- Keeps a toothed belt from running off the open end of its pulley, and holds the pulley on its shaft.
- The belt is slid on from this end first, so the part goes on afterwards.
- Pulley, measured from the shaft's axis: 69.9 mm across the teeth, flat end face, 22 mm bore with a keyway reaching 13.7 mm out.
- Belt: 20 mm wide on 24 mm of teeth; its back runs at 75.1 mm diameter.
- The shaft ends 1 mm below the pulley's face and has an M8 thread; the screw's head is 13 mm across. The screw is of class 12.9 and set with thread lock.
- Keys carry the torque. The part sees the screw's clamping force and light side rubbing, at up to 3,000 rpm.
- Closed, dry belt room.
- 800 a year, two in each robot arm.

One disc can do both jobs: belt guide and end washer. It is laser-cut from 3 mm mild steel, so it needs no tool. Tumbling takes the burr off the edge that the belt may touch, and blackening is enough in a dry room.

At 78 mm across it stands 1.45 mm above the belt's back. The 9 mm hole lets it sit up to 0.5 mm off centre on the M8 screw, and even then 0.95 mm is left.

The disc bridges the pulley's bore and keyway and bears on the solid face outside them. Since the shaft ends 1 mm lower, the screw clamps the pulley and does not bottom on the shaft. The screw is tightened to 10 N m and no more: over the 22 mm bore the 3 mm disc gives way at about 13 kN, and at its full 42 N m the screw would pull about 29 kN and dish the disc toward the shaft's end. 10 N m gives about 7 kN, roughly half of what the disc bears. That is enough to hold the pulley, since the keys carry the torque and thread lock keeps the screw from working loose. The assembly instructions must give the 10 N m at this screw, because a fitter would otherwise tighten it like any other M8 of class 12.9. The disc is plain on both sides, so it cannot be fitted the wrong way round.

The part in CadQuery (millimetres):

```python
"""Pulley flange."""

import cadquery as cq

CLEARANCE = {3: 3.4, 4: 4.5, 5: 5.5, 6: 6.6, 8: 9, 10: 11, 12: 13.5, 16: 17.5, 20: 22}

SHEET = 3
PULLEY_FLANGE = (78, SHEET)


def make_pulley_flange():
    # Its M8 screw is tightened to 10 N m: full torque would dish the disc into the pulley's bore
    d, thick = PULLEY_FLANGE
    return cq.Workplane("XY").circle(d / 2).circle(CLEARANCE[8] / 2).extrude(thick)


result = make_pulley_flange()
```
